This piece clamps a rotor's pylon to a 25 mm arm and is the centre of the wheel of rods that holds the propeller guard. Take the crossing of the arm's and rotor's axes as datum, with up toward the propeller. The pylon's flat lies 0.5 mm above it, with M4 threads 16 mm to each side of the arm, reaching up to 9.5; the screws are M4 x 16. A 4 x 6 mm dowel enters the arm's underside on the rotor's axis. Eight rods of 5 mm, all 327.2 mm long, run to a hoop of 347 mm radius, 39 mm up, at 22.5° from the arm and every 45° on; they end 4.6 mm short of the hoop's centreline. On some rotors up to 72 N pulls the pylon off the arm. Outdoor use with farm chemicals; 240 a year.

One piece does both jobs: a clamp cap with rod sockets in its rim. It is turned from 6061 bar, 60 mm across and 16.5 mm deep from the arm's axis, then milled for the 25 mm seat. That leaves 4 mm of metal under the tube to hold the dowel. Counterbores put the screw heads 8 mm below the axis, so an M4 x 16 reaches 8 mm up, short of the thread's end. The 72 N is shared by two screws.

Four rods aim straight at the centre. The four beside the arm would run into the tube, so their sockets start off centre, 13 mm along the arm and 16.1 mm across. All eight roots lie equally far from the hoop, which allows one rod length.

These four meet the round rim about 20° off square. Spot faces 7 mm wide and 1.6 mm deep give the drill a nearly square start. The sockets are 5.2 mm wide, for adhesive.

The model, in CadQuery:

```python
"""Cage hub. Carries eight spokes, and is the cap of the pylon's clamp."""

from math import acos, cos, degrees, radians, sin, sqrt
import cadquery as cq

TUBE_D = 25
DOWEL_SEAT_D = 3.98
CLAMP_GAP = 0.5
CLAMP_PITCH = 16
LUG_H = 8
CROWN_H = 16.5
LEAD_IN = 0.5
CLEAR = {3: 3.4, 4: 4.5}
HUB_D, HUB_RIM, HUB_BOSS_D, HUB_H, HUB_CBORE = 60, 11, 44, CROWN_H, 8
HOOP_R = 347
HOOP_DROP = 39
ROD_HOLE = 5.2
SPOKES = 8
SPOKE_ROOT = (13, 16.1, -6.6)
SPOT_W, SPOT_DEPTH, SPOT_R = 7, 1.6, 3.5


def polar(r, angle, z=0):
    return cq.Vector(r * cos(radians(angle)), r * sin(radians(angle)), z)


def turned(points):
    """A piece turned about Z, from its closed half section on XZ."""
    return cq.Workplane("XZ").polyline(points).close().revolve(360, (0, 0, 0), (0, 1, 0))


SPOKE_ANGLES = [(k + 0.5) * 360 / SPOKES for k in range(SPOKES)]
SPOKE_SPAN = (polar(HOOP_R, SPOKE_ANGLES[0], HOOP_DROP) - cq.Vector(*SPOKE_ROOT)).Length
SPOKE_RISE = 90 - degrees(acos((HOOP_DROP - SPOKE_ROOT[2]) / SPOKE_SPAN))


def spoke_line(angle):
    """A spoke's root in the hub and its direction."""
    end = polar(HOOP_R, angle, HOOP_DROP)
    if beside_arm(end):
        root = cq.Vector(SPOKE_ROOT[0] * (1 if end.x > 0 else -1), SPOKE_ROOT[1] * (1 if end.y > 0 else -1), SPOKE_ROOT[2])
    else:
        root = polar(HOOP_R - SPOKE_SPAN * cos(radians(SPOKE_RISE)), angle, SPOKE_ROOT[2])
    return root, (end - root).normalized()


def beside_arm(way):
    return abs(way.x) > abs(way.y)


def hub_depth(root, way):
    """From a spoke's root to the hub's rim, or to its spot face."""
    a, b = way.x ** 2 + way.y ** 2, root.x * way.x + root.y * way.y
    return (sqrt(b * b - a * (root.x ** 2 + root.y ** 2 - HUB_D ** 2 / 4)) - b) / a - SPOT_DEPTH * beside_arm(way)


def spot_face(root, way):
    """Over a socket's mouth, with x along its spoke."""
    mouth = root + way * hub_depth(root, way)
    return cq.Plane(origin=(mouth.x, mouth.y, 0), xDir=(way.x, way.y, 0), normal=(0, 0, 1))


SPOT_FACES = [spot_face(root, way) for root, way in map(spoke_line, SPOKE_ANGLES) if beside_arm(way)]


def rod_socket(depth, beyond, flare=0):
    """A rod's socket, down from its mouth at the origin, with a lead-in."""
    r = ROD_HOLE / 2
    return turned([(0, beyond), (r + LEAD_IN + flare, beyond), (r + LEAD_IN + flare, flare), (r, -LEAD_IN), (r, -depth), (0, -depth)])


part = (
    turned([
        (0, -CLAMP_GAP),
        (HUB_D / 2, -CLAMP_GAP),
        (HUB_D / 2, LEAD_IN - HUB_RIM),
        (HUB_D / 2 - LEAD_IN, -HUB_RIM),
        (HUB_BOSS_D / 2, -HUB_RIM),
        (HUB_BOSS_D / 2, 3 - HUB_H),
        (HUB_BOSS_D / 2 - 3, -HUB_H),
        (0, -HUB_H),
    ])
    .cut(cq.Workplane("YZ").circle(TUBE_D / 2).extrude(HUB_D, both=True))
    .faces("<Z")
    .workplane(origin=(0, 0, -HUB_H))
    .hole(DOWEL_SEAT_D)
    .pushPoints([(0, -CLAMP_PITCH), (0, CLAMP_PITCH)])
    .cboreHole(CLEAR[4], HUB_CBORE, HUB_H - LUG_H)
)

for plane in SPOT_FACES:
    part = part.cut(
        cq.Workplane(plane)
        .center(SPOT_R, 0)
        .slot2D(SPOT_W + 2 * SPOT_R, 2 * SPOT_R, 90)
        .extrude(-HUB_RIM)
    )

for root, way in map(spoke_line, SPOKE_ANGLES):
    depth = hub_depth(root, way)
    mouth = cq.Location(cq.Plane(origin=root + way * depth, normal=way))
    part = part.cut(cq.Workplane(obj=rod_socket(depth, 3, flare=0.5).val().moved(mouth)))

result = part
```
